This is the outer half of a two-part clamp that holds a handrail on an upright post of a walking trainer. Post and rail are both steel tube 32 mm in diameter. Their axes cross at a right angle in one vertical plane, which is also the plane where the halves meet, and the rail's rear end lies 40 mm ahead of the post's axis. The inner half can take M5 threads wherever this half puts its screws. A user may press down with 500 N on the rail's front end, 950 mm ahead of the post. Staff loosen the clamp with a hex key to change the rail's height or swing it outward. Hands pass close by, so nothing should stick out. The machines are used indoors, and 40 of these are needed each year.

500 N at 950 mm puts 475 N m into the post, so the grip must be long on both tubes. It is 120 mm high on the post and holds 108 mm of the rail. Between them the outline tapers from 120 to 60 mm. The weakest section, through the first pair of rail screws, stays under 30 MPa, which 6061 carries easily.

Nine M5 screws close the clamp: five round the post, four along the rail. At about 5 kN each, the five press with 25 kN. Friction of 0.1 on both halves then holds 5 kN against the 500 N that would slide it down.

The half is 24.5 mm thick, with 9 mm behind the seats. Counterbores 5.5 mm deep sink the heads. It stops 0.5 mm short of the middle plane, so the tubes are gripped first. Both seats are cut with a ball mill, and the rail's seat simply ends in the cutter's round run-out.

CAD program (build123d, mm):

```python
"""Outer clamp."""

from build123d import *

CLEAR = {3: 3.4, 4: 4.5, 5: 5.5, 6: 6.6, 8: 9.0}
HEAD_ROOM = {3: 6.5, 4: 7.5, 5: 9.5, 6: 11.0, 8: 14.5}
PIPE_D = 32
SPLIT = 0.5
HANDRAIL_Y = (-40, -950)
CLAMP_T, CLAMP_H, CLAMP_NOSE_H, CLAMP_BACK, CLAMP_NECK, CLAMP_L = 25, 120, 60, 30, 78, 148
CLAMP_SCREWS = [(22, 0), *((x, s * y) for x, y in ((22, 50), (-22, 50), (-72, 22.5), (-136, 22.5)) for s in (1, -1))]
UP = (Align.CENTER, Align.CENTER, Align.MIN)
DOWN = (Align.CENTER, Align.CENTER, Align.MAX)
CUT = Mode.SUBTRACT


def place(origin, z=(0, 0, 1), x=None):
    return Plane(origin, x_dir=x, z_dir=z).location


def outline(*corners, on=Plane.XY):
    """A polygon; a third number rounds that corner."""
    with BuildSketch() as sketch:
        with BuildLine():
            Polyline(*[c[:2] for c in corners], close=True)
        make_face()
        for x, y, radius in (c for c in corners if len(c) > 2):
            fillet(sketch.vertices().sort_by_distance((x, y, 0))[0], radius)
    face = sketch.face()
    return on * (face if face.normal_at().Z > 0 else -face)


def drill(places, d, depth):
    with Locations(*places):
        Cylinder(d / 2, depth, align=DOWN, mode=CUT)


def counterbore(places, d, sink, depth):
    drill(places, CLEAR[d], depth)
    drill(places, HEAD_ROOM[d], sink)


def clamp_half():
    """The post along Y, the handrail toward -X."""
    rim = [(CLAMP_BACK, CLAMP_H / 2, 8), (-CLAMP_BACK, CLAMP_H / 2, 12), (-CLAMP_NECK, CLAMP_NOSE_H / 2, 20), (-CLAMP_L, CLAMP_NOSE_H / 2, 8)]
    with BuildPart() as half:
        extrude(outline(*rim, *[(x, -y, r) for x, y, r in rim[::-1]], on=Plane.XY.offset(SPLIT)), CLAMP_T - SPLIT)
        Cylinder(PIPE_D / 2, CLAMP_H, rotation=(90, 0, 0), mode=CUT)
        with Locations(place((HANDRAIL_Y[0], 0, 0), (-1, 0, 0), (0, 0, -1))):
            Cylinder(PIPE_D / 2, CLAMP_L, align=UP, mode=CUT)
            Sphere(PIPE_D / 2, mode=CUT)  # the ball mill's run-out
    return half.part


CLAMP_SINK = 5.5

with BuildPart() as half:
    add(clamp_half())
    counterbore([Pos(x, y, CLAMP_T) for x, y in CLAMP_SCREWS], 5, CLAMP_SINK, CLAMP_T)

result = half.part
```
